Each of a floor robot's two drive wheels needs a hub, 120,000 a year in all, that takes up to 0.4 N m from its axle and 10 N from the floor, among dust and hair. Distances run from the gear case's inboard face toward the robot's middle: a boss on the case, 12.6 mm across, reaches to 6.8 mm; the axle is 6 mm round up to 7 mm, then a hexagon up to 14 mm, which tapers by 1° a side from 5 to 4.76 mm across flats, with a hole in its end for a 2.6 mm screw. A soft tyre, 66 mm outside, will be moulded round the hub between 0.7 and 17.7 mm, and must neither turn nor creep sideways on it.

The gear case's boss reaches into the wheel's width, so the hub is a dish, open toward the case. Rim and web are about 1.8 mm thick. Six ribs tie them to a 9.4 mm centre boss, and stop 2 mm below its end, well clear of the case.

I take acetal, which is tough and holds a close hexagon. At 0.4 N m each flat carries 400 / (6 x 0.96) = 69 N on about 10 mm², or 7 MPa, well within its strength. The socket is 0.08 mm wider than the axle. The screw's head sinks into a 5.6 mm recess in the inboard face.

The rim is 56 mm across, which leaves 5 mm for the tyre. I don't rely on a bond to acetal. A bead round the middle, 58.6 mm across, holds the tyre sideways, and eight ribs on each side of it stop it from turning. The rim tapers both ways from the bead, where the mould parts.

The model, in CadQuery:

```python
"""Wheel hub. z = 0 is the gear case's inboard face, and z points away from the robot's middle, so the brief's distances are negative here."""

from math import sqrt
import cadquery as cq

THIN = 1.5
DRAFT = 0.5
STEEP = 1
LEAD_IN = 0.3
CLEAR = 3
HEXAGON = 5
WHEEL_X = 118
WHEEL_W = 17
RIM_D = 56
BLOCKS = 16
ARM_X = 127.2

AXLE_SHOULDER = -7
AXLE_END = -14
WHEEL_OUT = WHEEL_X + WHEEL_W / 2 - ARM_X
WHEEL_IN, WHEEL_MIDDLE = WHEEL_OUT - WHEEL_W, WHEEL_OUT - WHEEL_W / 2


def level(z):
    return cq.Workplane("XY", origin=(0, 0, z))


def rim():
    """The hub's outside, with a bead and ribs that key the tyre both ways."""
    ribs = (
        level(WHEEL_MIDDLE)
        .polarArray(RIM_D / 2, 0, 360, BLOCKS // 2)
        .rect(2, 1.6)
        .extrude(WHEEL_W / 2 - 2, taper=DRAFT)
    )
    half = level(WHEEL_MIDDLE).circle(RIM_D / 2).extrude(WHEEL_W / 2, taper=STEEP).union(ribs)
    bead = level(WHEEL_MIDDLE).circle((RIM_D + 2.6) / 2).extrude(0.7, both=True)
    return half.mirror("XY", (0, 0, WHEEL_MIDDLE), union=True).union(bead)


cavity = level(WHEEL_OUT).circle((RIM_D - 3.6) / 2).extrude(WHEEL_IN + 1.8 - WHEEL_OUT, taper=STEEP)
boss = level(WHEEL_IN + 1).circle(9.4 / 2).extrude(AXLE_SHOULDER - WHEEL_IN - 1, taper=STEEP)

# ribs
rib_start, rib_end = 4, RIM_D / 2 - 1
ribs = (
    level(WHEEL_IN + 1)
    .polarArray((rib_start + rib_end) / 2, 0, 360, 6)
    .rect(rib_end - rib_start, 1.2)
    .extrude(AXLE_SHOULDER - 2 - WHEEL_IN - 1, taper=DRAFT)
)

socket = (
    level(AXLE_SHOULDER)
    .polygon(6, 2 * (HEXAGON + 0.08) / sqrt(3))
    .extrude(AXLE_END - AXLE_SHOULDER, taper=STEEP)
)
head_seat = level(WHEEL_IN).circle(5.6 / 2).extrude(AXLE_END - THIN - WHEEL_IN)

# cored hole with a lead-in at the mouth
mouth = AXLE_END - THIN
screw_hole = (
    cq.Workplane("XZ")
    .polyline([
        (0, mouth),
        (CLEAR / 2 + LEAD_IN, mouth),
        (CLEAR / 2, mouth + LEAD_IN),
        (CLEAR / 2, AXLE_END),
        (0, AXLE_END),
    ])
    .close()
    .revolve(360, (0, 0, 0), (0, 1, 0))
)

result = (
    rim()
    .cut(cavity)
    .union(boss)
    .union(ribs)
    .cut(socket)
    .cut(head_seat)
    .cut(screw_hole)
)
```
